Each track gearbox of a 1,300 kg tracked carrier needs a true seat on the hull's side, which is 8 mm mild steel plate. Datum: the gearbox axis and the plate's outer face. The plate has a 159.6 mm hole there, with a flat field 212 mm across round it. The gearbox comes in from outside. Its pilot is 147.46 mm across and its flange 190 × 12 mm. The flange has twelve holes for M10 on a 170 mm circle, the first at 15°, and two pressed-in 10 mm dowels on the same circle at 0° and 180°, which stand out 12 mm. Their spacing can be out by 0.24 mm. On the hull, one lies straight above the axis and the other straight below. The sprocket's middle lies 94 mm outside the flange's seat, and the track's middle 110 mm outside the plate. Torque is 470 N m, 940 at peak. Mud and water reach it. We need 200 a year.

The track's middle is 110 mm from the plate and the sprocket's 94 mm from its seat, so the pad is 16 mm thick. That also gives the M10 screws enough thread. I make it a ring of S235, which welds to the plate. At 200 mm across it backs the whole flange and leaves 6 mm of plate for a weld outside.

Welding would pull a finished bore out of round, and the pilot has only 0.14 mm of play. The ring is therefore only rough turned from hollow bar. Face, 147.6 mm bore, threads and dowel seats are cut once it is welded in.

The bore centres the gearbox, so the dowels need only take torque. They stand in radial slots, 10.04 mm wide with 0.5 mm of room each way, which swallow the error in spacing. At peak each takes 940 / (2 × 0.085) = 5.5 kN, about 46 MPa on its 12 mm.

A bare steel joint would rust here, and let water through into the hull. The weld outside therefore runs all round, and the flange goes on with liquid gasket, its screws with thread locker. The face stays free of paint and oil until then. The 5 mm of it left bare round the flange is painted once the gearbox is on.

The model, in build123d:

```python
"""Gearbox pad. Welded to the hull's side, all round its outside, and then machined. Its bore centres the gearbox, which is screwed and dowelled to its bare face, on liquid gasket."""

import math
from collections import namedtuple
from build123d import *

Ring = namedtuple("Ring", "u v r")  # a circle that an outline runs round; r is negative where the outline is hollow
CUT = Mode.SUBTRACT
AXES = {"x": Vector(1, 0, 0), "y": Vector(0, 1, 0), "z": Vector(0, 0, 1)}
LEAD_IN = 0.5
DOWEL_PLAY, DOWEL_FLOAT = 0.04, 0.5  # of a dowel in a slot: across it, and each way along it
CENTRE = [(0, 0)]


def across(axis, at):
    """The plane square to an axis. Its coordinates are y, z across x; x, z across y; x, y across z."""
    return {"x": Plane.YZ.offset(at), "y": Plane.XZ.offset(-at), "z": Plane.XY.offset(at)}[axis]


def point(axis, at, spot):
    return across(axis, at).from_local_coords(spot)


def polar(r, angle, centre=(0, 0)):
    return centre[0] + r * math.cos(math.radians(angle)), centre[1] + r * math.sin(math.radians(angle))


def circle_of(d, count, first=0, centre=(0, 0)):
    return [polar(d / 2, first + k * 360 / count, centre) for k in range(count)]


def both(size, centre=0):
    return centre - size, centre + size


def slot(a, b, width):
    return [Ring(*a, width / 2), Ring(*b, width / 2)]


def dowel_slot(d, spot):
    """Points at the origin: a dowel in it takes torque, and the scatter of its distance does no harm."""
    r, angle = math.hypot(*spot), math.degrees(math.atan2(spot[1], spot[0]))
    return slot(*(polar(end, angle) for end in both(DOWEL_FLOAT, r)), d + DOWEL_PLAY)


def tangents(marks):
    """The straight runs of a closed outline that goes anticlockwise past corners and round Rings."""
    runs = []
    for a, b in zip(marks, marks[1:] + marks[:1]):
        ra, rb = (m.r if isinstance(m, Ring) else 0 for m in (a, b))
        span = Vector(b[0] - a[0], b[1] - a[1])
        heading = math.atan2(span.Y, span.X) + math.asin((ra - rb) / span.length)
        out = Vector(math.sin(heading), -math.cos(heading))
        runs.append([Vector(*a[:2]) + out * ra, Vector(*b[:2]) + out * rb])
    return runs


def outline(marks):
    """A face inside corners (u, v), rounded corners (u, v, r) and Rings."""
    runs, edges = tangents(marks), []
    ways = [(b - a).normalized() for a, b in runs]
    for k, mark in enumerate(marks):
        if not isinstance(mark, Ring) and len(mark) > 2 and mark[2]:
            back = mark[2] * math.tan(math.radians(ways[k - 1].get_angle(ways[k])) / 2)
            runs[k - 1][1] -= ways[k - 1] * back
            runs[k][0] += ways[k] * back
    for k, (start, end) in enumerate(runs):
        if (start - runs[k - 1][1]).length > 1e-6:
            edges.append(Edge.make_tangent_arc(runs[k - 1][1], ways[k - 1], start))
        if (end - start).length > 1e-6:
            edges.append(Edge.make_line(start, end))
    return Face(Wire(edges))


def prism(axis, a, b, *outlines, mode=Mode.ADD):
    """Sketches the outlines across the axis at a and extrudes them to b."""
    with BuildSketch(across(axis, a)) as sketch:
        add([outline(marks) for marks in outlines])
    extrude(sketch.sketch, amount=abs(b - a), dir=AXES[axis] * math.copysign(1, b - a), mode=mode)


def rods(axis, a, b, d, spots=CENTRE, mode=Mode.ADD):
    with BuildSketch(across(axis, a)) as sketch:
        with Locations(*spots):
            Circle(d / 2)
    extrude(sketch.sketch, amount=abs(b - a), dir=AXES[axis] * math.copysign(1, b - a), mode=mode)


def holes(axis, a, b, d, spots=CENTRE):
    rods(axis, a, b, d, spots, CUT)


def turned(axis, profile, spots=CENTRE, mode=Mode.ADD):
    """Revolves a profile of (diameter, place along the axis[, corner radius]) about the axis through each spot."""
    planes = [Plane(point(axis, 0, spot), x_dir=across(axis, 0).x_dir, z_dir=across(axis, 0).x_dir.cross(AXES[axis])) for spot in spots]
    half = outline([(d / 2, *rest) for d, *rest in profile])
    add([Solid.revolve(plane * half, 360, Axis(plane.origin, AXES[axis])) for plane in planes], mode=mode)


Reducer = namedtuple("Reducer", "flange flange_t body back circle screw screws output face out_circle out_screw out_screws bore input tail")
PLANETARY = Reducer(190, 12, 147.6, 86, 170, 10, 12, 120, 84, 96, 12, 10, 0, 36, 78)
GEARBOX_PAD_D = 200
GEARBOX_PAD_T = 16
GEARBOX_DOWEL = (10, 24)
CASE_DOWELS, SPROCKET_DOWELS = circle_of(PLANETARY.circle, 2), circle_of(68, 2, 180 / PLANETARY.out_screws)
CASE_SLOTS, SPROCKET_SLOTS = ([dowel_slot(GEARBOX_DOWEL[0], spot) for spot in spots] for spots in (CASE_DOWELS, SPROCKET_DOWELS))  # the pilots centre


def case_screws(reducer, centre=(0, 0), turn=0):
    return circle_of(reducer.circle, reducer.screws, turn + 180 / reducer.screws, centre)


GEARBOX_PAD = [(GEARBOX_PAD_D, 0), (GEARBOX_PAD_D, GEARBOX_PAD_T), (PLANETARY.body + 2 * LEAD_IN, GEARBOX_PAD_T), (PLANETARY.body, GEARBOX_PAD_T - LEAD_IN), (PLANETARY.body, 0)]

with BuildPart() as pad:
    turned("z", GEARBOX_PAD)
    holes("z", 0, GEARBOX_PAD_T, PLANETARY.screw, case_screws(PLANETARY))
    prism("z", 0, GEARBOX_PAD_T, *CASE_SLOTS, mode=CUT)

result = pad.part
```
